This wheel takes the drive in the last compound gear of a small servo, and hands it to the pinion it sits on.

- Driven by: a nine-tooth pinion, module 0.3, 20 degrees, shifted out by 0.6 module, tips 3.57 mm, axis 5.25 mm away. Reduction 26:9.
- Sits on: a hardened ten-tooth pinion of the same module and shift, turned down to 3.47 mm across the tips over its lowest 1.4 mm, with full teeth above as a shoulder. The joint must have no play.
- Torque: 0.23 N m at stall for seconds, 0.078 N m for good.
- Room: 8.7 mm across. Other wheels turn above and below, 1.7 mm apart, and must not be touched. Only the end of a nine-tooth pinion on the same pin, 3.57 mm over its tips, runs against the underside, round the hole.
- Runs in grease, up to 310 rpm.
- 2,000 are needed yearly.

With nine teeth driving, the ratio sets 26 teeth. They are shifted in by 0.6 module to keep the 5.25 mm centres, which gives 8.04 mm over the tips, well inside the 8.7 mm room.

The face is 1.4 mm wide, so 0.15 mm stays free to the wheel on each side. Round the hole the underside lies level with the foot of its own pinion, and both run on the end of the pinion below. The load is 230 / 3.9 = 59 N, and the flanks see about 2,170 MPa at stall and 1,260 when holding. Case-hardened 16MnCr5 at 60 HRC bears 2,400 for short and 1,500 for good. The faces are ground flat after hardening, because the side gaps are so small.

The hole is broached to the pinion's own tooth form, so ten teeth carry the torque without a key. It is 0.02 mm tight at flanks and tips, which removes play. It stays clear at the pinion's roots, so the fit is decided in only those two places. At least 1.6 mm of metal remains between hole and tooth roots.

The model, in build123d:

```python
"""Wheel 4."""

from math import acos, cos, pi, radians, sin, tan
from build123d import *

STAGES = [(7, 21, 0.8, 0.6), (8, 27, 0.8, 0.6), (9, 26, 0.85, 0.7), (9, 26, 0.85, 1.4), (10, 29, 0.85, 2.6)]
PINION_TEETH, WHEEL_TEETH, ADDENDUM, FACE = zip(*STAGES)
MODULE = 0.3  # the finest hob, for all stages
SHIFT = 0.6  # a pinion is shifted out, which thickens its rim, and its wheel in by as much
PRESSURE_ANGLE, BACKLASH = 20, 0.008  # off each gear
WHEEL_BACKLASH = [0.022, *4 * [BACKLASH]]  # more off wheel 1, whose mate stands wherever the motor's pilot has play
PINION_TIP_D = [MODULE * (teeth + 2 * addendum + 2 * SHIFT) for teeth, addendum in zip(PINION_TEETH, ADDENDUM)]
WHEEL_TIP_D = [MODULE * (teeth + 2 - 2 * SHIFT) for teeth in WHEEL_TEETH]
STUB_D = [tip - 0.4 for tip in PINION_TIP_D]  # a pinion's teeth run on through its wheel, turned down to a serration
SERRATION_TIGHT = 0.02


def polar(radius, angle):
    return radius * cos(angle), radius * sin(angle)


def root_radius(teeth, shift):
    return MODULE * (teeth / 2 - 1.25 + shift)


def half_tooth(teeth, shift, radius, backlash=BACKLASH):
    """Half the angle that an involute tooth fills at this radius."""
    alpha = radians(PRESSURE_ANGLE)
    local = acos(min(1, MODULE * teeth / 2 * cos(alpha) / radius))
    return (pi / 2 + 2 * shift * tan(alpha) - backlash / MODULE) / teeth + tan(alpha) - alpha - tan(local) + local


def gear_outline(teeth, shift, tip_d, backlash=BACKLASH):
    """Involute teeth, the first on +x."""
    root, base, tip, pitch = root_radius(teeth, shift), MODULE * teeth / 2 * cos(radians(PRESSURE_ANGLE)), tip_d / 2, 2 * pi / teeth

    def flank(tooth, side, radius):
        return polar(radius, tooth * pitch + side * half_tooth(teeth, shift, radius, backlash))

    with BuildSketch() as sketch:
        with BuildLine():
            for k in range(teeth):
                for side in (-1, 1):
                    Line(flank(k, side, root), flank(k, side, base))
                    ThreePointArc(*(flank(k, side, r) for r in (base, (base + tip) / 2, tip)))
                ThreePointArc(flank(k, -1, tip), polar(tip, k * pitch), flank(k, 1, tip))
                ThreePointArc(flank(k, 1, root), polar(root, (k + 0.5) * pitch), flank(k + 1, -1, root))
        make_face()
    return sketch.sketch


def wheel_outline(stage):
    return gear_outline(WHEEL_TEETH[stage], -SHIFT, WHEEL_TIP_D[stage], WHEEL_BACKLASH[stage])


def serration(stage):
    """Corners of the broached hole that grips the stub of this stage's pinion: tight on flanks and tips, clear at the roots."""
    teeth, shift = PINION_TEETH[stage], SHIFT
    inner, outer = root_radius(teeth, shift) + 0.4 * MODULE, (STUB_D[stage] - SERRATION_TIGHT) / 2
    flank = [(r, half_tooth(teeth, shift, r) - SERRATION_TIGHT / 2 / r) for r in (inner, (inner + outer) / 2, outer)]
    tooth = [(r, -half) for r, half in flank] + flank[::-1]
    return [polar(r, 2 * pi * k / teeth + angle) for k in range(teeth) for r, angle in tooth]


number = 4

with BuildPart() as wheel:
    with BuildSketch():
        add(wheel_outline(number - 1))
        Polygon(*serration(number), align=None, mode=Mode.SUBTRACT)
    extrude(amount=FACE[number - 1])

result = wheel.part
```
